Base tube of the crane model's telescopic boom, 3,000 a year. Datum: boom pivot, z along, x up, y across. It runs from z 6 to 250.8, with castings bonded to both ends.

Inside slides a tube with a 9.6 mm belly radius about x −9, sides at y ±9.6 and a flat top at x 5.8. A rib on it, 3 mm wide, reaches x 6.68. Its 3 mm button, domed to R 2.2, presses on the belly with 6 N. It must catch at z 102.1, 196.7 and 212.3, hold 4.5 N, and let go by hand.

Fittings have 1.5 mm pegs, 1.1 mm long:
- top: y ±6.8 at z 85 and 160; y ±8.3 at z 242.2 and 245.8
- side y−: x −1, z 170; x −4.2, z 242
- belly: y 0, z 234.2

Two 2.5 mm studs enter the belly at y ±3.2, z 147. Bending reaches 1,300 N·mm at z 136.

Even play along 245 mm rules out a drafted casting, so this is an aluminium 6063 extrusion, drawn to size, sawn, drilled in a jig and painted.

The inside follows the sliding tube with 0.2 mm at belly and sides, and 0.12 mm over its rib. The wall is 1.2 mm, because the fittings' 1.1 mm pegs must end within it. That makes the tube 22 mm wide and 28 mm high. Strength is no issue: the two flat sides alone see 1,300 / 115 mm³ = 11 MPa.

The three catch holes are 2.4 mm, smaller than the button, so only its dome enters. It meets the rim at about 29 degrees. With friction of 0.2 it holds 6 × tan(29° + 11°) = 5 N, yet a firm pull rides it out. Peg holes are 1.6 mm, with room for glue. The stud holes are 2.55 mm, closer, because they take thrust.

CAD program (CadQuery, mm):

```python
"""Section 0."""

import cadquery as cq

GLUE = 0.1
STUD = 1.5
SIDES = (-1, 1)
BOOM_R, BOOM_BELLY, BOOM_TOP, BASE_WALL = 11, -20, 8, 1.2
BASE_START = 6
BASE_END = 250.8
STROKE, LOCKS, OVERLAP = 195, (0.435, 0.92, 1), 42
BUTTON_AT = 3.5
LOCK_D = 2.4
REEL_AT, RAIL_END, CLEAT_ZS, CLEAT_Y, LAMP_Z, GUARD_Z, GUARD_Y = (-1, 170), (-3.2, 72), (85, 160), 6.8, 236, 244.8, 8.3
GUARD_STUDS, LAMP_STUD, BRACKET_STUD, BRACKET_STUD_D = (-2.6, 1), -1.8, (3.2, 147), 2.5
HOLE_DEPTH, BRACKET_DEPTH = 2, 2.6

BELLY_X = BOOM_BELLY + BOOM_R
NEXT_TAIL = BASE_END - STROKE - OVERLAP


def profile(grow=0):
    """The section's outline, extruded: a round belly under a flat top."""
    r, top, corner = BOOM_R + grow, BOOM_TOP + grow, max(1.6 + grow, 0.35)
    return (
        cq.Workplane("XY", origin=(0, 0, BASE_START))
        .moveTo(BELLY_X, -r)
        .lineTo(top, -r)
        .lineTo(top, r)
        .lineTo(BELLY_X, r)
        .threePointArc((BELLY_X - r, 0), (BELLY_X, -r))
        .close()
        .extrude(BASE_END - BASE_START)
        .edges("|Z and >X")
        .fillet(corner)
    )


def drill(plane, origin, points, d, depth):
    return cq.Workplane(plane, origin=origin).pushPoints(points).circle(d / 2).extrude(depth)


belly = (BOOM_BELLY, 0, 0)
lock_points = [(0, NEXT_TAIL + BUTTON_AT + lock * STROKE) for lock in LOCKS]
bracket_points = [(s * BRACKET_STUD[0], BRACKET_STUD[1]) for s in SIDES]
reel_points = [(REEL_AT[0] + x, REEL_AT[1] + z) for x, z in ((0, 0), RAIL_END)]
top_points = [(s * CLEAT_Y, z) for z in CLEAT_ZS for s in SIDES]
top_points += [(s * GUARD_Y, GUARD_Z + z) for z in GUARD_STUDS for s in SIDES]

result = (
    profile()
    .cut(profile(-BASE_WALL))
    .cut(drill("YZ", belly, lock_points, LOCK_D, HOLE_DEPTH))
    .cut(drill("YZ", belly, bracket_points, BRACKET_STUD_D + 0.05, BRACKET_DEPTH))
    .cut(drill("YZ", belly, [(0, LAMP_Z + LAMP_STUD)], STUD + GLUE, HOLE_DEPTH))
    .cut(drill("XZ", (0, -BOOM_R, 0), reel_points, STUD + GLUE, -HOLE_DEPTH))
    .cut(drill("YZ", (BOOM_TOP, 0, 0), top_points, STUD + GLUE, -HOLE_DEPTH))
)
```
